Between a robot's tool flange and a flat electric gripper, this part holds about 0.5 kg under five times gravity; 800 are made a year. The flange has four M5 threads on a 31.5 mm circle, a 20 mm recess 6 mm deep and a 5 mm dowel hole 15.75 mm from centre, in line with the gripper's width, and a 2 mm lead comes out at its centre. The gripper's flat back lies parallel to the flange's axis and 16 mm from it, from 54 to 113 mm beyond the flange; two M4 screws come through its body 12.5 mm each side of centre at 92 mm, and the lead must reach a socket on a 12 mm boss that stands out of its back at 70 mm.

The gripper's back must stand square to the flange, so foot and leg are one angle, milled from 6061 bar. A bent sheet would need setting, and has no depth for a spigot.

The foot is 10 mm thick. Its 19.9 mm spigot enters the recess with enough play for the dowel, pressed into the foot, to find its hole as well. A groove 8 mm deep leads the cable from the centre out under the leg, where nothing pinches it.

The leg is 50 mm wide and 8 mm thick, which gives the M4 threads two diameters. At its root 25 N acting 85 mm away, as fingers and phone shell reach past the gripper, causes 4.0 MPa, so threads and handling set the thickness, not strength. A 13 mm hole lets the socket's boss through to the back, and two small holes below it take a cable tie.

The part in CadQuery (millimetres):

```python
"""Tool bracket. The z axis is the flange's axis, and the flange's face lies at z = 85."""

import cadquery as cq

FLANGE_Z = 85
LEAD_IN = 0.5
PIN_GRIP = 0.03
CLEARANCE = {3: 3.4, 4: 4.5, 5: 5.5, 6: 6.6, 8: 9}
DOWEL = 5
DOWEL_LONG = 10
FLANGE_RECESS = 20
FLANGE_PCD = 31.5
BRACKET_HALF, BRACKET_FOOT, BRACKET_LEG, BRACKET_END, BRACKET_TIE_Z = 25, 10, (16, 24), 188, 116
GRIPPER_SCREWS = (12.5, 177)
GRIPPER_SOCKET_Z = 155
SIDES = (1, -1)


def pairs(across, along):
    """Points on both sides of the second axis."""
    return [(side * across, along) for side in SIDES]


BRACKET_SPIGOT, WIRE_GROOVE = 3, 8
BRACKET_PILOT = FLANGE_RECESS - 0.1  # free enough in the flange's recess for the dowel to enter too

tip = FLANGE_Z - BRACKET_SPIGOT
leg_thickness = BRACKET_LEG[1] - BRACKET_LEG[0]

# foot and leg
foot = cq.Workplane("XY", origin=(0, BRACKET_LEG[1], FLANGE_Z)).box(
    2 * BRACKET_HALF, BRACKET_HALF + BRACKET_LEG[1], BRACKET_FOOT, centered=(True, False, False)
).translate((0, -BRACKET_HALF - BRACKET_LEG[1], 0))
leg = cq.Workplane("XY", origin=(0, BRACKET_LEG[0], FLANGE_Z)).box(
    2 * BRACKET_HALF, leg_thickness, BRACKET_END - FLANGE_Z, centered=(True, False, False)
)

# spigot
spigot = (
    cq.Workplane("XY", origin=(0, 0, tip))
    .circle(BRACKET_PILOT / 2)
    .extrude(BRACKET_SPIGOT)
    .faces("<Z")
    .chamfer(LEAD_IN)
)
bracket = foot.union(leg).union(spigot)

# wire groove
groove_depth = WIRE_GROOVE + BRACKET_SPIGOT
groove = cq.Workplane("XY", origin=(0, 15, tip)).slot2D(30 + 5, 5, 90).extrude(groove_depth)
groove = groove.union(cq.Workplane("XY", origin=(0, 0, tip)).circle(11 / 2).extrude(groove_depth))
bracket = bracket.cut(groove)

# tool screws
tool_screws = (
    cq.Workplane("XY", origin=(0, 0, FLANGE_Z))
    .polarArray(FLANGE_PCD / 2, 45, 360, 4)
    .circle(CLEARANCE[5] / 2)
    .extrude(BRACKET_FOOT)
)
bracket = bracket.cut(tool_screws)

# dowel
r = (DOWEL - PIN_GRIP) / 2
core = r - 0.1
depth = DOWEL_LONG / 2
deep = depth + 1.5
dowel = (
    cq.Workplane("XZ", origin=(FLANGE_PCD / 2, 0, FLANGE_Z))
    .polyline([(0, 0), (r, 0), (r, depth), (core, depth), (core, deep), (0, deep + 0.6 * core)])
    .close()
    .revolve(360, (0, 0), (0, 1))
)
bracket = bracket.cut(dowel)

# gripper screws, tie holes and plug window
leg_holes = (
    cq.Workplane("XZ", origin=(0, BRACKET_LEG[0], 0))
    .pushPoints(pairs(*GRIPPER_SCREWS))
    .circle(4 / 2)
    .pushPoints(pairs(5, BRACKET_TIE_Z))
    .circle(4.5 / 2)
    .pushPoints([(0, GRIPPER_SOCKET_Z)])
    .circle(13 / 2)
    .extrude(-leg_thickness)
)
bracket = bracket.cut(leg_holes)

result = bracket
```
